This part ends a gantry's mast and carries the turning head: 13 kN and a 5.9 kN m moment. From the mast's axis, above it sit a ram flange (180 mm across, 130 mm spigot, twelve M10 on 156 mm), 25 mm rods at (±180, ±180), 30 mm rods at (±105, ±70), and a chain post's foot, 90 x 120 mm, at (-120, 335), with two M8 screws at (-148, 295) and (-148, 375). Each rod has an M10 end screw and a collar with four M6, on 53 and 58 mm. A gear reducer (110 mm spigot, four M10 on 145 mm, 124 mm square flange) stands at (0, 317.5). Below hangs a slewing ring with a 406 mm pilot, 344 mm bore and twelve M12 on 368 mm; its teeth, 505 mm across, run 10 mm under the part. Cables need a 60 mm way through the ring. Ten a year, indoors.

Everything meets in one plane, so a single plate keeps reducer and ring in line without joints. It is 20 mm S355, laser-cut with stock left in the seats, then drilled and bored, turned over and faced.

The outline is 450 mm wide and runs from -225 to +400 mm, which takes in the reducer's flange and the post's foot. Two M8 threads hold the post.

The moment passes from ring to ram flange. The ring's screws see at most 4 x 5,900 / (12 x 0.368) = 5.3 kN each, and the ram's M10 screws 12.6 kN, plus about 1 kN of weight.

The ring's seat is a 2 mm deep annulus milled to 406.16 mm, so it both levels and centres the ring. The corner rods' screws lie right above the teeth. Their 10 mm heads would touch, so each is sunk 4 mm. The cable hole sits at x = -135, between ram flange and ring bore.

The model, in FreeCAD:

```python
"""Mast foot."""

import math
import FreeCAD as App
import Part
from FreeCAD import Vector

CLEAR = {3: 3.4, 4: 4.5, 5: 5.5, 6: 6.6, 8: 9, 10: 11, 12: 13.5, 16: 17.5, 20: 22}
PILOT_PLAY = 0.16  # on the diameter, for a pilot that only centres
SEAT_LEAD_IN = 0.5
PLATE = 20
FACING = 2  # milled off a plate where a slewing ring seats


def grid(xs, ys):
    return [(x, y) for x in xs for y in ys]


def pair(half):
    return (-half, half)


def polar(radius, angle):
    return (radius * math.cos(math.radians(angle)), radius * math.sin(math.radians(angle)))


def ring(diameter, count, start=0):
    return [polar(diameter / 2, start + 360 * k / count) for k in range(count)]


def around(centres, pattern):
    return [(x + u, y + v) for x, y in centres for u, v in pattern]


SPIGOT = 110
SERVO_SCREWS = ring(145, 4, 45)
CHAIN_H = 60
MAST_CHAIN_X = -35
POST = 50
POST_PLATE_T = 10
POST_X, POST_FOOT_Y = MAST_CHAIN_X - CHAIN_H / 2 - POST_PLATE_T - POST / 2, 335
POST_FOOT_SHIFT = -20
POST_FOOT_HOLES = grid((-28,), pair(40))
POST_SCREWS = around([(POST_X + POST_FOOT_SHIFT, POST_FOOT_Y)], POST_FOOT_HOLES)
MAST, FOOT_NOSE = 450, 400
CORNER_RODS = grid(pair(180), pair(180))
INNER_RODS = grid(pair(105), pair(70))
COLLAR_CIRCLE = 28
RAM_SCREWS = ring(156, 12, 15)
RAM_PILOT = 130
RING_MODULE = 5
RING_RACE = 414
YAW_TEETH = 99
YAW_PINION_TEETH = 28
YAW_BORE = 344
YAW_INNER_SCREWS = ring(368, 12, 15)
YAW_PINION_Y = RING_MODULE * (YAW_TEETH + YAW_PINION_TEETH) / 2
INNER_RING_D = RING_RACE - 8
CABLE_HOLE, CABLE_HOLE_X = 60, -135
ROD_SCREW_SINK = (20, 4)  # keeps the corner screws' heads off the ring's teeth


def disc(diameter, z0, z1, at=(0, 0)):
    return Part.makeCylinder(diameter / 2, z1 - z0, Vector(at[0], at[1], z0))


def holes(part, points, diameter):
    """Holes along z, right through the plate."""
    return part.cut([disc(diameter, -1, PLATE + 1, point) for point in points])


def plate_outline(length, width, radius, middle):
    """The plate, with its upright corners rounded."""
    corner = Vector(middle[0] - length / 2, middle[1] - width / 2, 0)
    box = Part.makeBox(length, width, PLATE, corner)
    return box.makeFillet(radius, [e for e in box.Edges if e.BoundBox.ZLength > PLATE / 2])


def round_tube(outside, bore, length):
    return disc(outside, 0, length).cut(disc(bore, -1, length + 1))


def collar_screws(rod):
    return ring(rod + COLLAR_CIRCLE, 4, 0 if rod == 25 else 45)


def collar_seats(part, centres, rod):
    part = holes(part, centres, CLEAR[10])
    return holes(part, around(centres, collar_screws(rod)), 6)


def seats(part, centres, diameter):
    """Machined bores through a plate, with a lead-in on the top face."""
    part = holes(part, centres, diameter)
    wide, narrow = diameter / 2 + SEAT_LEAD_IN, diameter / 2 - SEAT_LEAD_IN
    return part.cut([
        Part.makeCone(narrow, wide, 2 * SEAT_LEAD_IN, Vector(x, y, PLATE - 2 * SEAT_LEAD_IN))
        for x, y in centres
    ])


def reducer_seat(part, centre):
    part = seats(part, [centre], SPIGOT)
    return holes(part, around([centre], SERVO_SCREWS), CLEAR[10])


plate = plate_outline(MAST, MAST / 2 + FOOT_NOSE, 10, (0, (FOOT_NOSE - MAST / 2) / 2))
plate = holes(plate, RAM_SCREWS, CLEAR[10])
plate = seats(plate, [(0, 0)], RAM_PILOT)
plate = plate.cut(round_tube(INNER_RING_D + PILOT_PLAY, YAW_BORE - 4, FACING))  # the yaw ring's seat
plate = plate.cut([disc(ROD_SCREW_SINK[0], 0, ROD_SCREW_SINK[1], rod) for rod in CORNER_RODS])
plate = holes(plate, [(CABLE_HOLE_X, 0)], CABLE_HOLE)
plate = holes(plate, YAW_INNER_SCREWS, CLEAR[12])
plate = holes(plate, POST_SCREWS, 8)
plate = collar_seats(plate, CORNER_RODS, 25)
plate = collar_seats(plate, INNER_RODS, 30)
plate = reducer_seat(plate, (0, YAW_PINION_Y))

result = plate
Part.show(result)
```
